- Cylinder and frame of a two-finger air gripper; 0.6 MPa; 10,000 a year. Heights are from the base, x from the bore axis, the way the fingers open.
- Two 16 mm pistons enter from the top. Their seals run at 8.8–14.4 and 21.4–27.2; closing air enters between them, opening air below the lower.
- Below: a 16.8 cap at 2.5–5.9 on a 17 x 1 bore circlip, then a free 17 H9 recess 1.5 deep.
- Above: fingers 8 wide on 3 mm shafts at x ±8, height 40.7, each locked by an M3 screw. A 27 x 7.8 plate comes down to 31.2. Jaws sweep above 46.
- One x side: two M5 ports; an M5 x 0.5 throttle at height 7.
- Base: a hard 2.5 ball, pressed in with its centre at 1.8, plugs the drilled air passage.
- M4 threads: base, 22 x 15 diagonal; front and back, 24 apart at 24.5; other x side, 16 apart at 30.
- Both x sides: switch groove 5.8 deep, mouth 5.6, inside 6.4.

The switch grooves run the full height, so the section is constant and I extrude it in 6063-T6 with grooves and core, then saw, machine, hone and hard anodise. Bore radius 8, wall 1.5 and groove 5.8 give a width of 30.6. At the 17 mm cap seat the wall is down to 1.0, and the hoop stress is about 0.6 × 8.5 / 1.0 = 5 MPa. A depth of 23.6 leaves 8.6 mm of M4 thread between front face and groove.

The body ends at 44.6, below the jaws. An 8.1 slot guides the fingers, and its floor at 31.2 lets the plate down. The top bore is 17.8, with a 30 degree lead-in for the seals. The closing throat ends in a ramped 16.5 undercut, so the lower piston's seal passes no sharp hole on its way in.

A 2 mm passage from the base joins the opening port to the throttle, in a corner that the diagonal base threads leave free. The side M4 threads stop at 6.5, as 8 would meet the bore.

CAD program (CadQuery, mm):

```python
"""Body."""

import math
import cadquery as cq

M3 = (3, 0.5, 2.5)
M4 = (4, 0.7, 3.3)
M5 = (5, 0.8, 4.2)
M5_FINE = (5, 0.5, 4.5)
TAP_LEAD = 2  # pitches by which a bottoming tap's tip passes the full thread
TAP_ROOM = 1.5  # pitches of drilled hole under the tap's tip
DRILL_POINT = 140
LEAD_IN = 0.3
EDGE_BREAK = 0.15
SEAL_LEAD_ANGLE = 30
BODY_W = 30.6
BODY_T = 23.6
BODY_H = 44.6
BODY_CORNER_R = 0.3
SWITCH_DEPTH = 5.8
SWITCH_MOUTH = 5.6
SWITCH_LIP = 1.1
SWITCH_POCKET = 6.4
SWITCH_FLOOR_R = 0.5
SLOT_W = 8.1
SLOT_DEPTH = 13.4
PIVOT_D = 3
PIVOT_X = 8
PIVOT_DROP = 3.9
PIVOT_Z = BODY_H - PIVOT_DROP
BORE = 16
RELIEF_D = 16.5  # the closing throat opens into this undercut, so the lower piston's seal passes it untouched
RELIEF_W = 2
RELIEF_RAMP = 14
TOP_BORE = 17.8
TOP_BORE_Z = 32.2  # the seals' lead-in runs from here to below the slot's floor
TOP_LEAD = (TOP_BORE - BORE) / 2 / math.tan(math.radians(SEAL_LEAD_ANGLE))
RECESS_D = 17  # 17 H9 locating recess, and the cap's seat
RECESS_DEPTH = 1.5
RECESS_LEAD = 0.4
CAP_SEAT_Z = 6.1
RING_GROOVE_D = 17.8  # DIN 472 17 x 1
RING_GROOVE_W = 1.1
RECESS_MOUTH = RECESS_D + 2 * RECESS_LEAD * math.tan(math.radians(SEAL_LEAD_ANGLE))
BASE_THREAD = 8
SIDE_THREAD = 6.5  # a deeper hole would meet the bore
MOUNT_MOUTH = 4.8
BASE_PITCH_X = 22
BASE_PITCH_Y = 15
BASE_HOLES = [(side * BASE_PITCH_X / 2, side * BASE_PITCH_Y / 2) for side in (-1, 1)]
CROSS_PITCH = 24
CROSS_Z = 24.5
SIDE_PITCH = 16
SIDE_Z = 30
SIDE_MOUTH = 5.2
SET_Y = 8
SET_MOUTH = 3.5
SET_THREAD = 6
PORT_Y = 6.5
PORT_Z = 18.3
PORT_MOUTH = 5.4
PORT_THREAD = 4.5  # for M5 fittings with studs to 4 long
THROAT_D = 1.5
THROAT_DEPTH = 12.2
PASSAGE_D = 2
PASSAGE_X = 8.9
PASSAGE_DEPTH = 17.5
BALL_SEAT_D = 2.45  # the hard ball sizes its seat and seals metal on metal
BALL_SEAT_DEPTH = 2.6
NEEDLE_Z = 7
NEEDLE_HOLE_THREAD = 5.7
SEAT_D = 1
SEAT_DEPTH = 11.6
GLAND_D = 5.5
GLAND_DEPTH = 1


def tan(degrees):
    return math.tan(math.radians(degrees))


def point_length(d):
    """The length of a drill's point."""
    return d / 2 / tan(DRILL_POINT / 2)


def tap_depth(thread, full):
    """How deep the tap's tip goes for that depth of full thread."""
    return full + TAP_LEAD * thread[1]


def drill_depth(thread, full):
    """How deep a blind hole is drilled for that depth of full thread."""
    return tap_depth(thread, full) + TAP_ROOM * thread[1]


def turned(points):
    """A round piece about the z axis, from the (diameter, z) points of its half section."""
    return (
        cq.Workplane("XZ")
        .polyline([(d / 2, z) for d, z in points])
        .close()
        .revolve(360, (0, 0, 0), (0, 1, 0))
    )


def drilled_hole(d, depth):
    """A blind hole with its drill point."""
    return turned([(0, 0), (d, 0), (d, -depth), (0, -depth - point_length(d))])


def countersunk_hole(d, mouth, depth):
    """A flat-bottomed hole with a 90 degree countersink."""
    return turned([(0, 0), (mouth, 0), (d, -(mouth - d) / 2), (d, -depth), (0, -depth)])


def tapped_hole(thread, full, mouth):
    """A blind, countersunk thread with its run-out."""
    major, _, core = thread
    tapped = tap_depth(thread, full)
    drilled = drill_depth(thread, full)
    return turned([
        (0, 0), (mouth, 0), (major, -(mouth - major) / 2), (major, -tapped),
        (core, -tapped), (core, -drilled), (0, -drilled - point_length(core))])


def cut_holes(part, hole, planes):
    """Cuts the hole into the part at each plane, against its normal."""
    for plane in planes:
        part = part.cut(cq.Workplane(obj=hole.val().moved(cq.Location(plane))))
    return part


def narrow_face(side, y, z):
    return cq.Plane(origin=(side * BODY_W / 2, y, z), xDir=(0, 1, 0), normal=(side, 0, 0))


def wide_face(side, x, z):
    return cq.Plane(origin=(x, side * BODY_T / 2, z), xDir=(1, 0, 0), normal=(0, side, 0))


def base(x, y):
    return cq.Plane(origin=(x, y, 0), xDir=(1, 0, 0), normal=(0, 0, -1))


body = (
    cq.Workplane("XY")
    .box(BODY_W, BODY_T, BODY_H, centered=(True, True, False))
    .edges("|Z").fillet(BODY_CORNER_R)
    .faces("|Z").edges().chamfer(EDGE_BREAK)
)

# A switch groove in each narrow face
switch_groove = (
    cq.Workplane("XY")
    .box(SWITCH_DEPTH - SWITCH_LIP, SWITCH_POCKET, BODY_H, centered=(False, True, False))
    .edges("|Z and <X").fillet(SWITCH_FLOOR_R)
    .translate((BODY_W / 2 - SWITCH_DEPTH, 0, 0))
    .union(
        cq.Workplane("XY")
        .box(SWITCH_DEPTH, SWITCH_MOUTH, BODY_H, centered=(False, True, False))
        .translate((BODY_W / 2 - SWITCH_DEPTH / 2, 0, 0))
    )
)
body = body.cut(switch_groove).cut(switch_groove.rotate((0, 0, 0), (0, 0, 1), 180))

# Cylinder: recess with its ring groove, cap seat, bore with the throat's undercut, lead-in and top bore
ramp_end = RELIEF_W / 2 + (RELIEF_D - BORE) / 2 / tan(RELIEF_RAMP)
groove_end = RECESS_DEPTH + RING_GROOVE_W
body = body.cut(turned([
    (0, 0), (RECESS_MOUTH, 0), (RECESS_D, RECESS_LEAD),
    (RECESS_D, RECESS_DEPTH), (RING_GROOVE_D, RECESS_DEPTH), (RING_GROOVE_D, groove_end),
    (RECESS_MOUTH, groove_end), (RECESS_D, groove_end + RECESS_LEAD),  # leads the cap's seal out of the groove
    (RECESS_D, CAP_SEAT_Z), (BORE, CAP_SEAT_Z),
    (BORE, PORT_Z - ramp_end), (RELIEF_D, PORT_Z - RELIEF_W / 2), (RELIEF_D, PORT_Z + RELIEF_W / 2), (BORE, PORT_Z + ramp_end),
    (BORE, TOP_BORE_Z - TOP_LEAD), (TOP_BORE, TOP_BORE_Z), (TOP_BORE, BODY_H), (0, BODY_H)]))

# Finger slot, with a lead-in along its top edges
slot_plane = cq.Workplane("YZ", origin=(0, 0, BODY_H))
body = body.cut(slot_plane.rect(SLOT_W, 2 * SLOT_DEPTH).extrude(BODY_W, both=True))
body = body.cut(
    cq.Workplane("YZ", origin=(0, 0, BODY_H))
    .polygon(4, SLOT_W + 2 * LEAD_IN)
    .extrude(BODY_W, both=True)
)

# Pivots and their set screws
body = cut_holes(
    body,
    countersunk_hole(PIVOT_D, PIVOT_D + 2 * EDGE_BREAK, BODY_T / 2),
    [wide_face(side, x, PIVOT_Z) for side in (-1, 1) for x in (-PIVOT_X, PIVOT_X)],
)
body = cut_holes(
    body,
    tapped_hole(M3, SET_THREAD, SET_MOUTH),
    [narrow_face(side, -side * SET_Y, PIVOT_Z) for side in (-1, 1)],
)

# Mounting: wide faces, narrow face, base
body = cut_holes(
    body,
    countersunk_hole(M4[0], MOUNT_MOUTH, BODY_T / 2),
    [wide_face(side, x * CROSS_PITCH / 2, CROSS_Z) for side in (-1, 1) for x in (-1, 1)],
)
body = cut_holes(
    body,
    tapped_hole(M4, SIDE_THREAD, SIDE_MOUTH),
    [narrow_face(-1, side * SIDE_PITCH / 2, SIDE_Z) for side in (-1, 1)],
)
body = cut_holes(body, tapped_hole(M4, BASE_THREAD, MOUNT_MOUTH), [base(x, y) for x, y in BASE_HOLES])

# Ports, needle chamber and seat, closing throat, and the passage from the opening port to the needle
body = cut_holes(
    body,
    tapped_hole(M5, PORT_THREAD, PORT_MOUTH),
    [narrow_face(1, side * PORT_Y, PORT_Z) for side in (-1, 1)],
)
needle = [narrow_face(1, -PORT_Y, NEEDLE_Z)]
body = cut_holes(body, tapped_hole(M5_FINE, NEEDLE_HOLE_THREAD, GLAND_D), needle)
body = cut_holes(body, drilled_hole(SEAT_D, SEAT_DEPTH), needle)
body = cut_holes(body, countersunk_hole(GLAND_D, GLAND_D + 2 * EDGE_BREAK, GLAND_DEPTH), needle)
body = cut_holes(body, drilled_hole(THROAT_D, THROAT_DEPTH), [narrow_face(1, PORT_Y, PORT_Z)])
passage = [base(PASSAGE_X, -PORT_Y)]
body = cut_holes(body, drilled_hole(PASSAGE_D, PASSAGE_DEPTH), passage)
body = cut_holes(body, countersunk_hole(BALL_SEAT_D, BALL_SEAT_D + 2 * LEAD_IN, BALL_SEAT_DEPTH), passage)

result = body
```
